A hollow spacer carries a vacuum gripper, and the vacuum passes through it. Its joints at top and bottom must be airtight.

- Joint faces: 110 mm square with 10 mm corners cut off, and a Ø96 bore. In the gripper's face a slot 16 mm wide runs out to 52 mm either side of the centre.
- Steel washers, Ø12 and 1.6 thick, keep the faces apart at the corners of an 82 mm square. They carry all the clamping force of the M6 screws.
- Two Ø5 dowels cross the joint at (46, 30) and (-46, -30) from the centre.
- Vacuum up to 0.8 bar inside. The faces are milled or sawn metal.
- The seal must not push the faces out of true, or the gripper hangs askew.
- Some oil mist comes with the compressed air.
- 200 a year.

The washers fix the gap at 1.6 mm, so the one real choice is how far to squeeze the seal. I take 2 mm sheet: 0.4 mm, or 20%, is enough to fill saw and milling marks, and the steel still sets the distance. NBR stands the oil mist.

The outline and the Ø96 bore follow the joint faces. The washers sit in holes of Ø12.4, so no rubber gets under them. The dowels pass through holes of Ø5.2. Between a washer's hole and the bore, 58 - 6.2 - 48 = 3.8 mm of rubber is left. At the slot's ends it seals on 55 - 52 = 3 mm.

The sheet is cut flat in one piece. A cord in a groove would need milling in the faces, and it would have to find its way between bore and washers.

The part in OpenSCAD (millimetres):

```openscad
// Spacer gasket.

$fn = 192;

SMALL_DOWEL = 5;
SPACER = 110;
SPACER_CORNER = 10;
SPACER_BORE = 96;
SPACER_SCREWS = 82;
SPACER_GASKET = 2;
SPACER_DOWELS = [[46, 30], [-46, -30]];

eps = 0.01;

function corners(w, h) =
    [for (i = [-1, 1], j = [-1, 1]) [i * w / 2, j * h / 2]];

module drill(spots, d, z0, z1) {
    for (p = spots)
        translate([p[0], p[1], z0 - eps])
            cylinder(d = d, h = z1 - z0 + 2 * eps);
}

module octagon(side, corner) {
    a = side / 2;
    b = side / 2 - corner;
    polygon([[a, -b], [a, b], [b, a], [-b, a], [-a, b], [-a, -b], [-b, -a], [b, -a]]);
}

SPACER_SPOTS = corners(SPACER_SCREWS, SPACER_SCREWS);

// Its corner holes go round the washers.
module spacer_gasket() {
    difference() {
        linear_extrude(SPACER_GASKET) octagon(SPACER, SPACER_CORNER);
        drill([[0, 0]], SPACER_BORE, 0, SPACER_GASKET);
        drill(SPACER_SPOTS, 12.4, 0, SPACER_GASKET);
        drill(SPACER_DOWELS, SMALL_DOWEL + 0.2, 0, SPACER_GASKET);
    }
}

spacer_gasket();
```
